In a bench tube furnace, air rises round each ceramic fibre half of the hot zone. This part covers the air gap along one side. Positions are from the tube's axis at mid-length; heights are from the parting face.

- Gap: from the fibre at 90 mm beside the axis to the housing rim at 129 mm, 323 mm long between rims.
- Lid switch: its tongue passes through one end of the front gap, 158.5 to 160.5 mm along the axis and 110 to 126 mm beside it, and must stay free.
- Seats: brackets 4.5 mm below the parting, with M4 threads 110 mm beside the axis, at 0 and ±101.5 mm along it. No screw head may reach the parting.
- In the lid, two of these hold up about 2.5 kg of fibre (estimate), 310 mm long, by a shoulder 90 to 96 mm beside the axis, level with the brackets.
- Pass about 12 m³/h of air each (estimate), but no 12 mm test finger: live terminals lie below.
- The wall beneath reaches about 165 °C (estimate).
- 1,200 a year.

The cover has to breathe, keep fingers out and hold fibre up in the lid. I laser cut it flat from 1 mm 304 stainless, which needs no paint near a wall at 165 °C, and polish it.

At 314 × 37 mm it clears the long rim by 0.5 mm and the switch's tongue by 1.5 mm, and overlaps the fibre's shoulder by 4.5 mm. An M4 pan head is 3.1 mm high, so strip and head take 4.1 of the 4.5 mm. With 1.5 mm sheet the heads would pass the parting.

Fourteen slots of 30.5 × 4 mm give about 1,660 mm², less what the brackets cover. At 12 m³/h the air passes at about 2 m/s. A finger can't enter a 4 mm slot.

Each strip carries about 12 N over 310 mm, or 0.04 N/mm. The loaded length beyond an outer screw is 53.5 mm, so 0.04 × 53.5²/2 = 57 N·mm. On a section of 32.5 × 1 mm that is about 11 MPa lengthwise; the twist is to be tested.

The model, in FreeCAD:

```python
"""Vent strip.

The origin is the middle screw hole, on the underside: 110 mm beside the tube's axis
and 4.5 mm below the parting face. x runs along the tube, z towards the parting.
"""

import FreeCAD as App
import Part
from FreeCAD import Vector

CLEAR = {3: 3.4, 4: 4.5, 5: 5.5}
SHEET, THIN = 1.5, 1
STRIP_L = 314
STRIP_W = 37
STRIP_SCREW_X = (-101.5, 0, 101.5)
VENT_L, VENT_W, VENT_PITCH, VENT_COUNT, VENT_ROWS = 30.5, 4, 42.5, 7, 22


def holes(shape, places, d, reach=2 * SHEET):
    """Holes along z at each place, as far as reach to both sides."""
    return shape.cut([Part.makeCylinder(d / 2, 2 * reach, p - Vector(0, 0, reach)) for p in places])


def slot(x, y):
    """Vent slot along x, centred on x, y."""
    r = VENT_W / 2
    h = VENT_L / 2 - r
    wire = Part.Wire([
        Part.LineSegment(Vector(-h, -r, 0), Vector(h, -r, 0)).toShape(),
        Part.Arc(Vector(h, -r, 0), Vector(h + r, 0, 0), Vector(h, r, 0)).toShape(),
        Part.LineSegment(Vector(h, r, 0), Vector(-h, r, 0)).toShape(),
        Part.Arc(Vector(-h, r, 0), Vector(-h - r, 0, 0), Vector(-h, -r, 0)).toShape(),
    ])
    return Part.Face(wire).extrude(Vector(0, 0, THIN)).translated(Vector(x, y, 0))


strip = Part.makeBox(STRIP_L, STRIP_W, THIN, Vector(-STRIP_L / 2, -STRIP_W / 2, 0))
corners = [e for e in strip.Edges if e.BoundBox.ZLength > THIN / 2]
strip = strip.makeFillet(1, corners)
strip = strip.cut([
    slot((i - (VENT_COUNT - 1) / 2) * VENT_PITCH, y)
    for i in range(VENT_COUNT)
    for y in (-VENT_ROWS / 2, VENT_ROWS / 2)
])
strip = holes(strip, [Vector(x, 0, 0) for x in STRIP_SCREW_X], CLEAR[4])

result = strip
Part.show(result)
```
